Between a drive pinion and the ring gear of a wheel on a pool robot, an idler has to pass on the torque. Heights are from the wall that carries its post, mm.

- Fixed plastic post, 10.0 diameter at the wall, 9.8 at height 10.7, where a plate closes the space.
- Pinion: 18 teeth, module 1.5, 20°, centre 30 away, height 2.3 to 10.3.
- Internal ring gear: 80 teeth, centre 43.5 away, height 3.7 to 11.7.
- Tooth load 23 N in steady running, 58 N at peak; 74 rpm, both ways.
- It runs in chlorinated water with some fine sand, never greased.
- It must slide on by hand and need no fastener.
- 40,000 a year.

The centre distances leave one tooth count: 2 x 30 / 1.5 - 18 = 22, and the ring agrees, since 0.75 x (80 - 22) = 43.5.

Moulded acetal runs wet and dry without grease and needs no cutting. The teeth are 8 mm wide, but only 6.6 mm of that meets the ring. The 58 N peak then gives about 18 MPa at the root, which acetal stands.

A rim 2.2 mm thick under the teeth, a 2.5 mm web and a hub of similar wall keep the sections even, so the gear shrinks round. The hub runs on 2 mm toward the wall and keeps the teeth level with the pinion's. With 0.3 mm to the wall and 0.4 mm to the plate, nothing else has to hold it.

The bore tapers like the post, 0.4 mm larger all along, so fine sand can wash through. At most 124 N on 10 x 10 mm is 1.2 MPa.

The part in CadQuery (millimetres):

```python
"""Transfer gear. Z = 0 is the teeth's end toward the wall, at height 2.3; Z points away from the wall, to the outer side."""

import math
import cadquery as cq

WALL = 2.5
TRACK_Y = 162
MODULE, GEAR_W, BACKLASH = 1.5, 8, 0.3
TRANSFER_TEETH = 22
GEAR_Y = TRACK_Y + 0.8
TRANSFER_POST_D = 10


def polar(r, angle):
    return r * math.cos(math.radians(angle)), r * math.sin(math.radians(angle))


TUB_Y = 160.5


def spun(*points):
    """An outline (r, z) revolved about Z."""
    return cq.Workplane("XZ").polyline(points).close().revolve(360, (0, 0, 0), (0, 1, 0))


def post(z0, z1, d, draft=0.6):
    """A round boss or hole, d across at z0, narrowing toward z1."""
    end = d / 2 - abs(z1 - z0) * math.tan(math.radians(draft))
    return spun((0, z0), (d / 2, z0), (end, z1), (0, z1))


def gear_outline(teeth, tip=1.0, root=1.25, play=BACKLASH / 2):
    """20 degree involute teeth, the first on +X."""
    pitch_r, pressure = MODULE * teeth / 2, math.radians(20)
    base_r, tip_r, root_r = pitch_r * math.cos(pressure), pitch_r + tip * MODULE, pitch_r - root * MODULE
    involute = lambda r: math.tan(a := math.acos(min(base_r / r, 1))) - a
    half = lambda r: math.degrees((math.pi * MODULE / 2 - play) / (2 * pitch_r) + involute(pitch_r) - involute(r))
    radii = (root_r, pitch_r, tip_r)
    outline = cq.Workplane("XY").moveTo(*polar(root_r, -half(root_r)))
    for k in range(teeth):
        rise, fall = ([polar(r, 360 * k / teeth + way * half(r)) for r in radii] for way in (-1, 1))
        if k > 0:
            outline = outline.lineTo(*rise[0])
        outline = outline.threePointArc(rise[1], rise[2]).lineTo(*fall[2]).threePointArc(fall[1], fall[0])
    return outline.close()


def spur_gear(teeth, hub_r):
    """Teeth on a rim, cored from the outer side down to a web."""
    rim = MODULE * (teeth / 2 - 1.25) - 2.2
    core = spun((hub_r + 0.1, WALL), (rim - 0.1, WALL), (rim, GEAR_W), (hub_r, GEAR_W))
    return gear_outline(teeth).extrude(GEAR_W).cut(core)


bore = TRANSFER_POST_D / 2 + 0.15
result = (
    spur_gear(TRANSFER_TEETH, bore + 2.2)
    .union(post(0, TUB_Y + 0.3 - GEAR_Y, 2 * bore + 4.4))
    .cut(spun((0, -3), (bore + 1, -3), (bore + 0.05, -2), (bore - 0.05, GEAR_W), (0, GEAR_W)))
)
```
